In an autosampler, a sprung foot holds the vial down while the needle withdraws. Two parallel rods carry the foot. Design the rod; 600 are needed a year.

Heights are from the rod's lower end, with the foot raised.

- The foot grips the lowest 5.5 with set screws.
- The rod slides 6 down in two fixed plastic bushes, at 7.2 to 18.7 and 146.2 to 157.7. It must stop on the lower bush's top, and stay in both.
- A plastic bush of the needle block runs on it from 28.8 up to 80.5. At the top of its stroke this bush lifts the rod, through a ring.
- All bushes have a bore of 6.39.
- A yoke 5.8 thick ties the rods just above that ring, and needs 0.3 of play.
- A spring, 42 long when free and of 0.51 N/mm, presses the rod down from the upper bush with about 10 N.
- Retaining rings are 0.7 thick: root 5.6, or 5.0 for the spring's wider clip.
- Solvent vapour and drips.

Smooth running in plastic and resistance to solvent settle the material: 303 stainless, turned and then ground to 6.35. That leaves 0.04 in the bushes. With 10 N on a 5.0 root, stress is under 1 MPa, so strength decides nothing.

Rings in grooves do all the locating, and the bar stays one diameter. Each groove is 0.75 wide for a 0.7 ring:

- 24.7: the lower bush's top at 18.7 plus the drop of 6.
- 80.5: where the needle block's bush arrives.
- 87.3: above the yoke, with its 0.3 of play.
- 122.7: the spring's clip. It leaves the spring 22.8, so it presses with 19.2 × 0.51 = 9.8 N.

No groove enters a bush at any point of the travel. The length is 166, so with the foot down the rod still stands 2.3 out of the upper bush. Both ends have 0.5 chamfers, to enter the bushes without cutting them.

The model, in CadQuery:

```python
"""Guide rod."""

import cadquery as cq

STRIPPER_DROP = 6
ROD_D = 6.35
CLIP_T = 0.7
STOP_RING = (8.6, 5.6)
SPRING_CLIP = (11, 5)  # DIN 6799
GUIDE_Z = 158
GUIDE_H = 9.5
BUSH_FLANGE_H = 3.5
SHOE_H = 5.5
SHOE_GAP = 0.2
SHOE_Z = GUIDE_Z - SHOE_GAP - SHOE_H
ROD_L, SPRING_CLIP_Z = 166, 275
STOP_CLIP_Z = GUIDE_Z + GUIDE_H + BUSH_FLANGE_H + STRIPPER_DROP
BLOCK_Z = 215
BLOCK_H = 17.3
BLOCK_TOP, BLOCK_BUSH_H = BLOCK_Z + BLOCK_H, 0.5
YOKE_H = 5.8
YOKE_Z = BLOCK_TOP + BLOCK_BUSH_H + CLIP_T
YOKE_PLAY = 0.3  # under the upper rings, so that they go in on the thickest yoke
YOKE_RING_Z = (YOKE_Z - CLIP_T, YOKE_Z + YOKE_H + YOKE_PLAY)


def make_tube(outside, bore, length):
    return cq.Workplane("XY").circle(outside / 2).circle(bore / 2).extrude(length)


ROD_GROOVES = [(z - SHOE_Z, STOP_RING[1]) for z in (STOP_CLIP_Z, *YOKE_RING_Z)] + [(SPRING_CLIP_Z - SHOE_Z, SPRING_CLIP[1])]
GROOVE_FOR_CLIP = CLIP_T + 0.05

rod = cq.Workplane("XY").circle(ROD_D / 2).extrude(ROD_L).edges("%CIRCLE").chamfer(0.5)
for z, root in ROD_GROOVES:
    rod = rod.cut(make_tube(ROD_D + 1, root, GROOVE_FOR_CLIP).translate((0, 0, z)))

result = rod
```
